A therapist turns this part by hand or with a coin to set the spring strength of a walking assist. It sits on the end of a 17 mm tube that is closed by a plug. Measured from the outer face of the plug's 17 mm flange, the plug's 15 mm head rises 4 mm. A 6 mm stem, with a flat 2.5 mm from its axis, ends at 10.5 mm in the middle setting, and a 2 mm vent runs through it and must stay open. Up to 5.6 mm in that setting, the stem has an M8 × 1 thread instead. It carries the spring's force itself; it moves 1.5 mm each way, and the inward end of that travel should be stopped at the flange. Turning takes about 0.2 N m. Sleeves and door frames brush past it, and hands may be wet. Make 200 a year.

Only 0.2 N m passes through the knob, so it is turned from 6061-T6 bar at the tube's own 17 mm. At that diameter the fingers need about 24 N at the rim. The outside is knurled while the bar is still solid, and a slot 2.5 mm wide and 2 mm deep takes a coin.

A skirt bored to 15.2 mm hides the plug's head. In the middle setting its rim stands 1.5 mm off the flange, so it lands there at the strong end. At the weak end it still covers 1 mm of the head.

The stem enters a 6 mm bore, and an M3 thread from the side takes a set screw on to its flat. A 5 mm screw ends 1 mm below the knurl. A 2 mm hole through the end keeps the vent open. The knob is 12 mm long.

The model, in build123d:

```python
"""Preload knob. Knurled for the fingers and slotted for a coin. Its skirt hides the plug's head, and meets the plug's flange at the strong setting.

Drawn in the middle setting. Z runs outward along the tube, and the outer face of the plug's flange is at z = 79.5."""

from build123d import *

SLIP = 0.1
TUBE_D = 17
TUBE_TO = 78.5
TUBE_END = 93
STEM_END_D = 6
STEM_TO = 90
STEM_VENT_D = 2
KNOB_TRAVEL = 1.5
PLUG_FLANGE_T = 1
PLUG_HEAD_D = 15
PLUG_HEAD_L = 4
COIN_SLOT_W = 2.5
COIN_SLOT_DEPTH = 2
PLUG_HEAD_FROM = TUBE_TO + PLUG_FLANGE_T
PLUG_TO, KNOB_FROM = PLUG_HEAD_FROM + PLUG_HEAD_L, PLUG_HEAD_FROM + KNOB_TRAVEL
KNOB_CEILING = PLUG_TO + KNOB_TRAVEL + 2 * SLIP
KNOB_SCREW_AT = (KNOB_CEILING + STEM_TO) / 2
ON_FACE = (Align.CENTER, Align.CENTER, Align.MIN)


def outline(points, plane=Plane.XY):
    with BuildSketch(plane) as sketch:
        with BuildLine():
            Polyline(*points, close=True)
        make_face()
    return sketch.sketch


def half_section(*points):
    """The section of a turned piece, from (diameter, z) points."""
    return outline([(d / 2, z) for d, z in points], Plane.XZ)


UNDERSIDE = Plane(origin=(0, 0, 0), x_dir=(1, 0, 0), z_dir=(0, -1, 0))  # sketches under the tube: across, along

skirt = PLUG_HEAD_D + 2 * SLIP
with BuildPart() as knob:
    revolve(half_section((STEM_VENT_D, STEM_TO), (STEM_END_D, STEM_TO), (STEM_END_D, KNOB_CEILING), (skirt, KNOB_CEILING), (skirt, KNOB_FROM),
                         (TUBE_D, KNOB_FROM), (TUBE_D, TUBE_END - 0.5), (TUBE_D - 1, TUBE_END), (STEM_VENT_D, TUBE_END)), Axis.Z)
    with Locations((0, 0, TUBE_END - COIN_SLOT_DEPTH)):
        Box(2 * TUBE_D, COIN_SLOT_W, COIN_SLOT_DEPTH, align=ON_FACE, mode=Mode.SUBTRACT)
    with BuildSketch(UNDERSIDE):
        with Locations((0, KNOB_SCREW_AT)):
            Circle(3 / 2)
    extrude(amount=TUBE_D, mode=Mode.SUBTRACT)

result = knob.part
```
